A pool robot is slightly too heavy under water, and each of its two side covers has a hollow that can hold something to lift it by at least 1.5 N. Take as datum the point midway between the wheel axles, in the plane of the cover's open rim. The hollow's end walls are arcs of 85.1 mm radius about the axles, which lie 155 mm to either side, and the radius grows by 1 degree with depth. The cover's inner face is 32.5 mm deep at its shallowest. A distance sensor and its lead fill the space from 36 mm above the datum. The piece must stay put without rattling, at 2.5 m depth and in chlorinated water. 40,000 are needed a year.

Lift comes from volume at low density, so this is a block of closed-cell bead foam of about 50 g a litre, fused in a shut mould. It is 44 mm high, which keeps it 14 mm below the sensor, and 32 mm deep, which leaves 0.5 mm under the cover's shallowest point.

Its ends are hollow arcs of 84.7 mm radius. That is about 0.4 mm tighter than the cover's walls, so the foam is squeezed at both ends and holds itself by friction. The arcs are drafted by 1.2 degrees and the long sides by 2, so it leaves the mould and enters the cover easily.

The volume is about 0.195 litres, and 0.195 x 0.95 x 9.81 gives 1.8 N of lift.

The model, in CadQuery:

```python
"""Side float. The origin is the datum; z points into the cover's depth, and y upward on the robot."""

import math
import cadquery as cq

SIDES = (1, -1)
WALL = 3.0
AXLE_Y = 155
WHEEL_R = 80.5
FENDER_X = 155.5
PANEL_FACE = 195


def lean(length, draft):
    return abs(length) * math.tan(math.radians(draft))


def post(at, d, length, draft):
    """A drafted boss or core: d across at its free end, growing toward its root."""
    return cq.Solid.makeCone(d / 2, d / 2 + lean(length, draft), length, cq.Vector(*at))


high = PANEL_FACE - FENDER_X - 7.5
foam = (
    cq.Workplane("XY")
    .rect(180, 44)
    .workplane(offset=high)
    .rect(180 - 2 * lean(high, 2), 44 - 2 * lean(high, 2))
    .loft(ruled=True)
)
for way in SIDES:
    foam = foam.cut(cq.Workplane(obj=post((way * AXLE_Y, 0, 0), 2 * (WHEEL_R + WALL + 1.2), high, 1.2)))

result = foam
```
